We need the upright that holds the base's two plates apart at each corner of a benchtop dispenser.

Take the centre of the plates' 30 mm corner radius as datum.
- The plates are 8 mm thick, with 80 mm between them.
- Two wall panels, 8 mm thick, arrive at right angles. Each ends on a line through the datum, with its outer face 29 mm from it.
- At the rear corners a moving plate stops 26 mm short of that line. Inward of a step, 2 mm outside the datum, it reaches 12 mm further back, with a 4 mm radius on the corner. It passes out through a 30 mm high slot between the lower plate and the side panel. The gantry's leg, bolted to its end, stands 7 mm outside the post and stops 14 mm short of the line. Keep at least 25 mm there for a finger.

Load: the deck, its work and someone leaning on it, at worst 300 N on one post. The post is in sight and gets wiped with alcohol. We build 100 machines a year, so 400 posts.

The post has one constant section over its 80 mm height, and 400 a year justify a small die. I extrude it in 6063-T6, saw it, tap the ends in a jig and powder coat it.

The section is a quarter ring with radii of 30 and 16 mm. The outside follows the plates' corners. Both flat ends lie on the datum lines, so the panels butt against them and the 26 mm gap to the moving plate's end stays whole. The gantry's leg still breaks the finger's room: it comes within √(14² + 7²) = 15.7 mm of the post's edge, 9.3 mm too close. Before the machine is built, the leg's back edge must be cut 12 mm forward, from its foot to 34 mm above the lower plate, so that it too stops 26 mm short. A square end to that cut would still catch a finger that points down into the slot, √(14² + 7² + 4²) = 16.2 mm from the slot's top corner. So the edge must slope back from there to its full depth at 54 mm above the plate, which keeps it 25.3 mm away; the cover of the leg's cable channel loses the same corner. The step in the moving plate is too close as well: its corner comes within √(18² + 18²) − 4 = 21.5 mm of the post's inner edge. The step must move 5 mm inward, which gives √(23² + 18²) − 4 = 25.2 mm. The ends run from 16 to 30 mm out and cover the panels' edges, which lie from 21 to 29. The panels sit 1 mm back from the post's outside.

Each end takes two M3 threads, 7.5 mm deep, on a 23 mm radius. That is the middle of the 14 mm wall, with 5.5 mm of metal on either side. Two screws also stop the post from turning.

The section is π/4 × (30² − 16²) = 506 mm², so 300 N gives 0.6 MPa.

The part in CadQuery (millimetres):

```python
"""Corner post."""

import math
import cadquery as cq


def circle_of(radius, angles):
    return [(radius * math.cos(math.radians(a)), radius * math.sin(math.radians(a))) for a in angles]


PITCH = {2: 0.4, 3: 0.5, 4: 0.7, 5: 0.8, 6: 1, 10: 1}
BASE_R = 30
WALL_H = 80
POST_BORE, POST_SCREWS = 16, circle_of(23, (20, 70))


def tapped(points, m, depth):
    """A blind thread, drilled two pitches deeper."""
    holes = cq.Workplane("XY").pushPoints(points)
    thread = holes.circle(m / 2).extrude(depth)
    drill = holes.circle((m - PITCH[m]) / 2).extrude(depth + 2 * PITCH[m])
    return thread.union(drill)


screws = tapped(POST_SCREWS, 3, 7.5)

result = (
    cq.Workplane("XY")
    .circle(BASE_R)
    .circle(POST_BORE)
    .extrude(WALL_H)
    .intersect(cq.Workplane("XY").box(BASE_R, BASE_R, WALL_H, centered=False))
    .cut(screws)
    .cut(screws.mirror("XY", (0, 0, WALL_H / 2)))
)
```
